Design the shaft of a 6,000 rpm servomotor. Distances run from its driving end.

- 0 to 30 mm: a clamp hub with a 14 mm bore grips it by friction.
- Front bearing, 17 × 40 × 12, from 33.2 to 45.2 mm. It alone locates the rotor, with a 17 × 1 circlip in front.
- Rotor core with its end rings, bore about 20 mm, from 54 to 101 mm. It is threaded on from the rear. Each sheet has a tongue, 3.9 mm wide and 1.2 mm high.
- Rear bearing, 12 × 32 × 10, from 105 to 115 mm, pushed on from the rear.
- Resolver rotor, 10 mm bore, from 118.5 to 134.5 mm, held by an M8 × 1 nut 4 mm thick.
- The cover's inside is 142 mm from the driving end.
- Peak torque 5 Nm. All seats must run true to each other; 1,000 a year.

Every piece behind the front bearing goes on from the rear, so the diameters step down that way from a 22 mm collar: 20 mm for the core, 16 mm as a shoulder, 12 mm for the bearing, 10 mm for the resolver and M8 × 1 at the end. The collar stops the core on one side and the front bearing on the other.

At 5 Nm the 14 mm end sees 16 × 5/(π × 0.014³) = 9 MPa, so plain C45 is enough. The shaft is turned from both ends and ground between its centre holes, which makes the seats run true.

The core's keyway is 4 mm wide and 1.5 mm deep. Its floor lies at 8.5 mm radius, above the 16 mm shoulder, so it is open to the rear and the tongues slide in.

A relief groove lets the thread finish under the resolver, and the nut can clamp it. The shaft is 140 mm long and clears the cover by 2 mm.

CAD program (build123d, mm):

```python
"""Motor shaft."""

import math
from build123d import *

edge = 0.3
ramp_h, ramp_l = 0.1, 0.7  # a step lower than this, between two fits, is a ramp so long
bearing_fit = 0.01
front_bearing = (17, 40, 12, 24.4)  # 6203-2RS
rear_bearing = (12, 32, 10, 18.4)  # 6201-2RS
clip_17 = (17, 16.2, 1, 1.1, 2.3, 3.8)  # DIN 471
plate_t = 6
output_l = 13
tube_l = 46.5
adapter_l = 24.5
flange_t = 10
housing_l = 72
front_bearing_z = 3.2
rear_spigot_l = 7
rear_lip_l = 1.5
spring_gap = 2
stack_l = 42
stack_z = 16.5
core_seat_d = 20
balance_t = 2.5
core_keyway_w = 4
core_keyway_depth = 1.5
motor_shaft_d, motor_shaft_l, motor_collar_d, rear_collar_d = 14, 30, 22, 16
resolver_l = 16
resolver_bore = 10
nut = 8
nut_thread_l = 5.5
relief_d, relief_w, relief_back, centre_d = 6.4, 2, 1.5, 2.5  # thread relief and centre holes
tube_y = plate_t + output_l
adapter_y = tube_y + tube_l
flange_y = adapter_y + adapter_l
housing_y = flange_y + flange_t
rear_y = housing_y + housing_l
motor_tip_y = flange_y - motor_shaft_l
front_bearing_y = flange_y + front_bearing_z
stack_y = housing_y + stack_z
stack_end_y = stack_y + stack_l
rear_bearing_y = rear_y - rear_spigot_l
spring_y = rear_bearing_y + rear_bearing[2]
resolver_y = spring_y + spring_gap + rear_lip_l
nut_y = resolver_y + resolver_l


def stepped(start, *steps, chamfer=edge, mouth=None, bore=False):
    """The (radius, z) corners of a stepped shaft or bore; a step is (diameter, the z where it ends). Every outer corner is chamfered, those at the ends by mouth."""
    way, points = -1 if bore else 1, []
    for k, (d, end) in enumerate(steps):
        for neighbour, z, inward in ((k - 1, start, 1), (k + 1, end, -1)):
            c = min(chamfer, way * (d - steps[neighbour][0]) / 2) if 0 <= neighbour < len(steps) else mouth or chamfer
            c = c if d else 0
            points += [(d / 2 - way * c, z), (d / 2, z + inward * (ramp_l if c < ramp_h else c))][::inward] if c > 0 else [(d / 2, z)]
        start = end
    return [p for p, q in zip(points, [None, *points]) if q is None or math.dist(p, q) > 1e-6]


def clip_groove(clip, face, way):
    """(diameter, from, to) of the groove for a circlip that bears on a face at that z and lies to that side of it."""
    return clip[1], *sorted((face, face + way * clip[3]))


motor_shaft_outside = stepped(0, *((d, y - motor_tip_y) for d, y in (
    (motor_shaft_d - bearing_fit, flange_y), (front_bearing[0] + bearing_fit, front_bearing_y + front_bearing[2]), (motor_collar_d, stack_y - balance_t),
    (core_seat_d, stack_end_y + balance_t), (rear_collar_d, rear_bearing_y), (rear_bearing[0] + bearing_fit, resolver_y),
    (resolver_bore - bearing_fit, nut_y - relief_back), (nut, nut_y + nut_thread_l))))
core_keyway = (stack_y - motor_tip_y, stack_end_y + balance_t - motor_tip_y)
motor_shaft_groove = clip_groove(clip_17, front_bearing_y - motor_tip_y, -1)
motor_shaft_relief = (relief_d, nut_y - relief_back - motor_tip_y, nut_y - relief_back + relief_w - motor_tip_y)
DOWN = (Align.CENTER, Align.CENTER, Align.MAX)
OVER = Rot(0, 180, 0)


def section(outside, inside=None):
    """The half section of a turned piece, on the XZ plane."""
    inside = inside or [(0, outside[0][1]), (0, outside[-1][1])]
    with BuildSketch(Plane.XZ) as sketch:
        with BuildLine():
            Polyline(*outside, *inside[::-1], close=True)
        make_face()
    return sketch.sketch


def band(bore, outside, start, end):
    """The half section of a plain ring or groove."""
    bore, outside = sorted((bore, outside))
    return section([(outside / 2, start), (outside / 2, end)], [(bore / 2, start), (bore / 2, end)])


with BuildPart() as part:
    revolve(section(motor_shaft_outside), Axis.Z)
    for groove in (motor_shaft_groove, motor_shaft_relief):
        revolve(band(motor_collar_d, *groove), Axis.Z, mode=Mode.SUBTRACT)
    with BuildSketch(Plane.YZ.offset(core_seat_d / 2 - core_keyway_depth)):
        with Locations((0, sum(core_keyway) / 2)):
            SlotCenterToCenter(core_keyway[1] - core_keyway[0], core_keyway_w, rotation=90)
    extrude(amount=core_keyway_w, mode=Mode.SUBTRACT)
    with Locations(OVER, Pos(0, 0, motor_shaft_outside[-1][1])):
        Cone(0, centre_d / 2, centre_d / 2 / math.tan(math.radians(30)), align=DOWN, mode=Mode.SUBTRACT)

result = part.part
```
